The switching mechanism of a circuit breaker hangs between two side plates; this is the left one. y starts at the handle lever's pivot, toward the line end; heights start at the base's seat.
- Pivots, each with a 3 mm rivet tail: lever (0, 22), cradle (15.9, 38), latch (-16.1, 19), stop pin (-13, 42.4). Allow 200 N on each.
- Inner face: 15.2 mm from the mechanism's middle. The case wall is 2.5 mm outside that face, and rivet heads take 0.6 mm.
- Base: M3 screws from the back at y -21.8 and 20.4, 4.2 mm inside the inner face. Ribs 1.5 mm high at y -25.65 and 24.25 locate the plate.
- Crossbar: an 11 mm neck passes through at (-2.3, 11.6).
- Lever's 3 mm cross pin: sweeps over the plate 27.3 mm from the pivot, between y 3.6 and 15.9.
- Indoors, -25 to 70 °C.
- 100,000 a year.

All four pivots have to stay in line with each other and with the base, so one steel stamping carries them, feet included. DC01 sheet, 1.5 mm thick, is enough: 200 N / (3.05 x 1.5 mm) = 44 MPa at a hole. With a rivet head it takes 2.1 of the 2.5 mm beside the case wall.

Two feet, 7.5 mm long, are bent inward, because there is no room outside. Each has a 3.2 mm hole for its screw and takes a welded M3 nut, which cannot be reached once the mechanism is in the case. The feet's outer edges fit between the base's ribs with 0.1 mm at each end.

Between the feet the plate arches over the crossbar, 0.9 mm above its neck. The top edge slopes down toward the line end and stays 1 mm clear of the lever's cross pin where that swings lowest.

A progressive die pierces, blanks and bends it. Zinc plating protects it.

CAD program (build123d, mm):

```python
"""Left plate. Here the lever's pivot is at y = 2.3 and the base's seat at z = 7; the brief counts from these two."""

from build123d import *

SEAT = 7
SHEET = 1.5
PLAY = 0.1
LEVER = (2.3, 29)
CRADLE = (18.2, 45)
LATCH = (-13.8, 26)
OFF = 5.5
PAST_OFF = 2.5
PIN_D = 3
SHOULDER_D = 4
FRAME_X, FEET, FOOT_L, FOOT_X, FRAME_SCREW_X, FOOT_HOLE_D = 15.2, (-19.5, 22.7), 7.5, 8.2, 11, 3.2
LEVER_BACK = -8
CUT = Mode.SUBTRACT


def shifted(origin, offset, angle=0):
    """The point at an offset from the origin, the offset turned by the angle."""
    return tuple(Vector(origin) + Vector(offset).rotate(Axis.Z, angle))[:2]


STOP_PIN = shifted(LEVER, (LEVER_BACK - SHOULDER_D / 2, 22), OFF + PAST_OFF)  # stops lever and cradle, and backs the latch
FRAME_PINS = (CRADLE, LATCH, STOP_PIN)
FOOT_Z = SEAT + 2 * SHEET
FRAME_OUTLINE = [(FEET[1] + FOOT_L / 2, FOOT_Z), (FEET[1] + FOOT_L / 2, 47.3, 4), (-14.5, 54, 4), (FEET[0] - FOOT_L / 2, 32, 4),
                 (FEET[0] - FOOT_L / 2, FOOT_Z), (FEET[0] + FOOT_L / 2, FOOT_Z), (FEET[0] + FOOT_L / 2, 14, 2), (-8, 25, 5),
                 (15.5, 25, 3), (FEET[1] - FOOT_L / 2, 14, 2), (FEET[1] - FOOT_L / 2, FOOT_Z)]


def outline(corners):
    """A polygon with its corners rounded."""
    with BuildSketch() as sketch:
        Polygon(*[corner[:2] for corner in corners], align=None)
        for x, y, *radius in corners:
            if radius:
                fillet(sketch.vertices().sort_by_distance((x, y, 0))[0], radius[0])
    return sketch.sketch


def strip(path, thickness, radius):
    """The edge view of a strip that is bent along a centre line, with that inside radius."""
    with BuildSketch() as sketch:
        with BuildLine():
            FilletPolyline(*path, radius=radius + thickness / 2)
        trace(line_width=thickness)
    return sketch.sketch


def stamping(corners, thickness, holes=()):
    """A flat piece about its middle plane; each hole is a centre and a diameter."""
    with BuildPart() as piece:
        with BuildSketch():
            add(outline(corners))
            for centre, d in holes:
                with Locations(centre):
                    Circle(d / 2, mode=CUT)
        extrude(amount=thickness / 2, both=True)
    return piece.part


side = -1

holes = [(at, PIN_D + PLAY / 2) for at in (*FRAME_PINS, LEVER)]
middle = side * (FRAME_X + SHEET / 2)
with BuildPart() as plate:
    add(Plane.YZ.offset(middle) * stamping(FRAME_OUTLINE, SHEET, holes))
    foot = strip([(middle, FOOT_Z + 1), (middle, SEAT + SHEET / 2), (side * FOOT_X, SEAT + SHEET / 2)], SHEET, SHEET)
    for y in FEET:
        extrude(Plane.XZ.offset(-y) * foot, FOOT_L / 2, both=True)
    with Locations([(side * FRAME_SCREW_X, y, SEAT + SHEET) for y in FEET]):
        Hole(FOOT_HOLE_D / 2)

result = plate.part
```
